- Holds a flap or aileron servo inside a thin left wing, so that it can be changed from above.
- Datum: hinge line of the control surface at its horn; x forward, y outboard, z up, mm.
- Servo: case from x = 49 to 91, y = −66 to −6 and z = −10 to 10. Its shaft lies along y at x = 60, and a 28 mm arm rises from it. There is a cable socket in each end face, at x = 77.
- Wing skins: outer faces at x = 60 are 17.2 above and 14.0 below. They open forward by 0.13 above and 0.07 below per mm. The skins are 1.5 thick.
- Opening in the upper skin: x = 26 to 104, y = −94 to 22. A cover lies flush in it and presses on the servo. Its 2.9 mm tapping screws sit at (36, −22) and (65, −84).
- The servo peaks at 8 Nm, which is 286 N in the rod at the arm's end.
- Two per aircraft, 80 a year.

With 286 N on a 28 mm arm, the servo tries to roll out of the wing. The frame has to grip its case all round and hand the torque to both skins by a wide glued area.

Plain walls that end at z = 3, 7 mm below the top of the case, and stand on the floor alone, clear of the rim, would not hold the peak torque. The case would tip against the top of one wall and the foot of the opposite one, 13 mm lower: 286 × 38 / 13 = 836 N on the top edge. In a free wall 60 mm long and 2.05 mm thick that is 836 × 13 / (60 × 2.05² / 6), about 260 MPa, and PA12 bears some 48. The cover cannot be counted on to help, as it has no screw ahead of x = 65 to hold the front of the case down.

So the front and rear walls rise to z = 10, are 4 mm thick, and are each tied to the rim by four ribs 3 mm thick, spread over the case's 60 mm and as high as the wall. The top edge then takes 286 × 38 / 20 = 543 N, which goes through the ribs and the rim into both skins. The rod pulls beyond the end of the case, so I let the half next to the arm bear it all: 543 / 30 = 18 N/mm. Over ribs 19 mm apart that bends the wall's top 10 mm with 18 × 19² / 10 = 650 Nmm, or 650 / (10 × 4² / 6) = 24 MPa. A case with edges rounded by 2.5 mm bears at z = 7.5 and −7.5, with 286 × 35.5 / 15 = 677 N, and brings it to some 30 MPa, still well under 48.

It is a PA12 print. The top and bottom follow two skins at different slopes, which printing gives at no cost, and they stand 0.1 mm off for glue. The frame reaches 4 mm beyond the opening all round, so its rim also backs the cut edge of the skin.

The pocket leaves 0.15 mm round the case. The walls at the case's two ends are about 2 mm thick and stop at z = 3. The servo drops in from above. A notch at the shaft frees the arm, and a 7 mm channel along the span lets the cable enter at one end and run on from the other.

Two posts, 7.25 mm thick, take the cover's screws in 2.3 mm pilot holes. A thin floor closes the frame on the lower skin.

The model, in FreeCAD:

```python
"""Left wing servo frame."""

import math
import FreeCAD as App
import Part
from FreeCAD import Vector

BOND = 0.1  # glue line
WING_SKIN = 1.5
SKIN_END = -461
HINGE_X = -468
SKIN_END_HALF = 10.3
WING_SLOPES = {1: 0.13, -1: 0.07}
rear, front, long, thick = 11, 31, 60, 20
shaft = 12
link = 60
opening = (26, 104, -94, 22)
screws = ((36, -22), (65, -84))
screw_d = 2.9
POCKET_WALL, POCKET_RIB, POCKET_RIBS = 4, 3, 4  # thickness of the walls that take the servo's torque, and of their ribs; ribs to a wall


def block(x0, x1, y0, y1, z0, z1):
    (x0, x1), (y0, y1), (z0, z1) = sorted((x0, x1)), sorted((y0, y1)), sorted((z0, z1))
    return Part.makeBox(x1 - x0, y1 - y0, z1 - z0, Vector(x0, y0, z0))


def rounded(x0, x1, y0, y1, r, z, far_r):
    """A rectangle with round corners; far_r is their radius at y0."""
    # Each corner: its point, its radius, and the ways to the previous and next corners
    corners = [
        (Vector(x0, y0, z), far_r, Vector(0, 1, 0), Vector(1, 0, 0)),
        (Vector(x1, y0, z), far_r, Vector(-1, 0, 0), Vector(0, 1, 0)),
        (Vector(x1, y1, z), r, Vector(0, -1, 0), Vector(-1, 0, 0)),
        (Vector(x0, y1, z), r, Vector(1, 0, 0), Vector(0, -1, 0)),
    ]
    arcs = []
    for corner, radius, back, ahead in corners:
        middle = corner + (back + ahead) * (radius * (1 - math.sqrt(0.5)))
        arcs.append((corner + back * radius, middle, corner + ahead * radius))
    edges = []
    for i, (start, middle, end) in enumerate(arcs):
        edges.append(Part.Arc(start, middle, end).toShape())
        edges.append(Part.LineSegment(end, arcs[(i + 1) % 4][0]).toShape())
    return Part.Wire(edges)


def skin_z(x, side=1, depth=0.0):
    slope = WING_SLOPES[side]
    return side * (SKIN_END_HALF + slope * (x - (SKIN_END - HINGE_X)) - depth * math.hypot(1, slope))


def wedge_layer(top, bottom):
    """What lies between two heights, each given as (side, depth under that skin's surface)."""
    points = [Vector(x, -150, skin_z(x, *level)) for x, level in ((0, top), (150, top), (150, bottom), (0, bottom))]
    return Part.Face(Part.makePolygon(points + points[:1])).extrude(Vector(0, 300, 0))


def opening_prism(grow=0.0):
    x0, x1, y0, y1 = opening
    outline = rounded(x0 - grow, x1 + grow, y0 - grow, y1 + grow, 6 + grow, -40, (x1 - x0) * 0.42 + grow)
    return Part.Face(outline).extrude(Vector(0, 0, 80))


def screw_rods(length, d):
    """Rods that go down from the cover's seats, square to the upper skin."""
    way = Vector(WING_SLOPES[1], 0, -1)
    return [Part.makeCylinder(d / 2, length, Vector(x, y, skin_z(x)), way) for x, y in screws]


def servo_frame():
    """Bonded between the skins; the servo drops into its pocket and the cover holds it down."""
    inside = wedge_layer((1, WING_SKIN + BOND), (-1, WING_SKIN + BOND))
    frame = opening_prism(4).common(inside)
    frame = frame.cut(opening_prism(-2).common(wedge_layer((1, -5), (-1, WING_SKIN + BOND + 1.2))))

    parts = [block(link - rear - 2.2, link + front + 2.2, -3.8, -8.2 - long, -30, 3)]
    parts += screw_rods(40, 2.5 * screw_d)
    # Front and rear walls as high as the case, and ribs that tie them to the rim; the pocket is cut out of both below
    parts.append(block(link - rear - 0.15 - POCKET_WALL, link + front + 0.15 + POCKET_WALL, -6, -6 - long, -30, thick / 2))
    ribs_y = [-6 - k * (long - POCKET_RIB) / (POCKET_RIBS - 1) for k in range(POCKET_RIBS)]
    parts += [block(opening[0], opening[1], y, y - POCKET_RIB, -30, thick / 2) for y in ribs_y]
    for part in parts:
        frame = frame.fuse(part.common(inside)).removeSplitter()

    frame = frame.cut(block(link - rear - 0.15, link + front + 0.15, -5.85, -6.15 - long, -thick / 2, thick / 2 + 30))
    frame = frame.cut(block(link - shaft / 2 - 1, link + shaft / 2 + 1, -7, 0, -shaft / 2 - 1, 10))
    # A servo has a socket at each end, so that the bus runs on through it.
    port_x = link + front * 0.55
    frame = frame.cut(block(port_x - 3.5, port_x + 3.5, -150, 150, -3.5, 3.5))
    for hole in screw_rods(3.7 * screw_d, 0.78 * screw_d):
        frame = frame.cut(hole)
    return frame.removeSplitter()


result = servo_frame()
Part.show(result)
```
